A gripper's air cylinder needs a barrel, 1,200 a year, to fill the 43 mm between two 70 mm square end plates and guide a piston on 52 mm bands, at 6 bar (9 in proof) and 5 to 70 °C. Seen from the rear, M4 tie screws pass at (±28, ±28), a 4 mm dowel stands 4 mm into each end at (−25, −21), and air crosses at (27.5, 19.5) through a 3.5 × 1.5 mm O-ring that must lie in the rear end, which faces up in assembly, and in front through a second one, which lies in the front plate; cover seals press on both ends between 54 and 58 mm diameter. The piston's seal, 52.6 mm across, enters from the rear, where a 52.6 mm spigot follows 1.2 mm deep, a 51.92 mm spigot enters 2 mm in front, and sensors for T-slots 5.6 mm open, 6.8 mm inside and 4.7 mm deep must fit on any side.

Eight T-slots, four screw holes and an air channel all run the full length, so an extruded 6063-T6 section brings them at no machining cost. Milled from bar, the slots alone would need a T-slot cutter along every side. The lengths are sawn, faced, bored, honed and hard anodised, because the bands and seal run directly on the wall. The coating narrows the bore, so it is honed oversize, to measure 52 mm H8 afterwards.

The outside is 69 mm square, just inside the plates. Under the slots 3.8 mm of wall is left, and 3.1 mm at the rear mouth, where 9 bar gives 0.9 × 26.7 / 3.1 = 8 MPa. The slot floors also stay 0.8 mm outside the cover seals' grooves.

The rear mouth opens at 20° over 2 mm to 53.5 mm, wider than the seal, so the seal isn't cut on entry, and the rear spigot finds room there. Screw holes are 5 mm, to allow for the die's scatter. The dowel holes are 4.3 mm: they line up the air passage, while the spigots centre the plates. The passage ring's seat is 1.2 mm deep, for 20% squeeze.

The part in CadQuery (millimetres):

```python
"""Profile tube. z = 0 is its front end, and z points to the rear."""

import math
import cadquery as cq

LEAD = 0.3  # lead-in on the dowel holes
POINT = 118  # drill point
TUBE_W = 69
TUBE_L = 43
TUBE_R = 9
LINE_PITCH = 50
LINE_W = 1.5
LINE_DEPTH = 0.4
SLOT_PITCH = 11
SLOT_SHIFT = 1.8
SLOT_OPEN = 5.6
SLOT_DEPTH = 4.7
SLOT_W = 6.8  # T-slot for cylinder sensors
SLOT_LIP = 1.2
SLOT_R = 0.4
BORE = 52  # honed to Ra 0.2; H8 after hard anodising
BORE_LEADS = (0.5, 2)  # lengths of the lead-ins, front and rear; the rear mouth is 0.9 wider than the piston's seal
BORE_LEAD_ANGLE = 20  # to ISO 3601-2
TIE_PITCH = 56
TIE_CHANNEL = 5  # extruded, with room for the die's scatter
DOWEL_AT = (-25, -21)  # on no mirror line, so tube and plates go together one way only
DOWEL_SLIP = 4.3  # in the tube: lines the air passage up, and lets the plates be squared on a table
DOWEL_DEPTH = 4.5
CHANNEL_AT = (27.5, 19.5)
PASSAGE = 3.3
PASSAGE_SEAT = (6.5, 1.2)  # 20% squeeze
TIES = [(sx * TIE_PITCH / 2, sy * TIE_PITCH / 2) for sx, sy in ((1, 1), (-1, 1), (-1, -1), (1, -1))]
SLOTS = (SLOT_SHIFT - SLOT_PITCH / 2, SLOT_SHIFT + SLOT_PITCH / 2)
SIDES = (0, 90, 180, 270)


def flare(length, angle):
    """What a lead-in of that length takes off the radius."""
    return length * math.tan(math.radians(angle))


def point_length(d, angle=POINT):
    return d / 2 / math.tan(math.radians(angle / 2))


def turned(points):
    """A solid of revolution about z through (radius, z) points."""
    return cq.Workplane("XZ").polyline(points).close().revolve(360, (0, 0), (0, 1))


def drilled_hole(d, depth, lead):
    return turned([(0, 0), (d / 2 + lead, 0), (d / 2, -lead), (d / 2, -depth), (0, -depth - point_length(d))])


def tube_profile():
    """The extruded profile: two sensor slots and two fine grooves a side."""
    face = TUBE_W / 2
    line_r = (LINE_W ** 2 / 4 + LINE_DEPTH ** 2) / (2 * LINE_DEPTH)
    side = (
        cq.Workplane("XY")
        .pushPoints([(x, face - (SLOT_DEPTH + SLOT_LIP) / 2) for x in SLOTS])
        .rect(SLOT_W, SLOT_DEPTH - SLOT_LIP)
        .extrude(TUBE_L)
        .edges("|Z")
        .fillet(SLOT_R)
        .pushPoints([(x, face) for x in SLOTS])
        .rect(SLOT_OPEN, 2 * SLOT_DEPTH)
        .extrude(TUBE_L)
        .pushPoints([(way * LINE_PITCH / 2, face + line_r - LINE_DEPTH) for way in (-1, 1)])
        .circle(line_r)
        .extrude(TUBE_L)
    )
    body = cq.Workplane("XY").rect(TUBE_W, TUBE_W).extrude(TUBE_L).edges("|Z").fillet(TUBE_R)
    for angle in SIDES:
        body = body.cut(side.rotate((0, 0, 0), (0, 0, 1), angle))

    def is_lip(edge):
        x, y = abs(edge.Center().x), abs(edge.Center().y)
        return math.isclose(max(x, y), face, abs_tol=1e-5) and min(x, y) < SLOT_PITCH

    return body.edges("|Z").filter(is_lip).fillet(SLOT_R)


# Bore with a lead-in at each end
front, rear = BORE_LEADS
bore = turned([
    (0, 0),
    (BORE / 2 + flare(front, BORE_LEAD_ANGLE), 0),
    (BORE / 2, front),
    (BORE / 2, TUBE_L - rear),
    (BORE / 2 + flare(rear, BORE_LEAD_ANGLE), TUBE_L),
    (0, TUBE_L),
])
dowel = drilled_hole(DOWEL_SLIP, DOWEL_DEPTH, LEAD)

# Tie holes, and the air channel with the seat of the passage ring at the rear
tube = (
    tube_profile()
    .cut(bore)
    .faces(">Z")
    .workplane(origin=(0, 0, 0))
    .pushPoints(TIES)
    .hole(TIE_CHANNEL)
    .pushPoints([CHANNEL_AT])
    .cboreHole(PASSAGE, *PASSAGE_SEAT)
)

# Dowel hole at each end
for z, turn in zip((0, TUBE_L), (180, 0)):
    tube = tube.cut(dowel.rotate((0, 0, 0), (1, 0, 0), turn).translate((*DOWEL_AT, z)))

result = tube
```
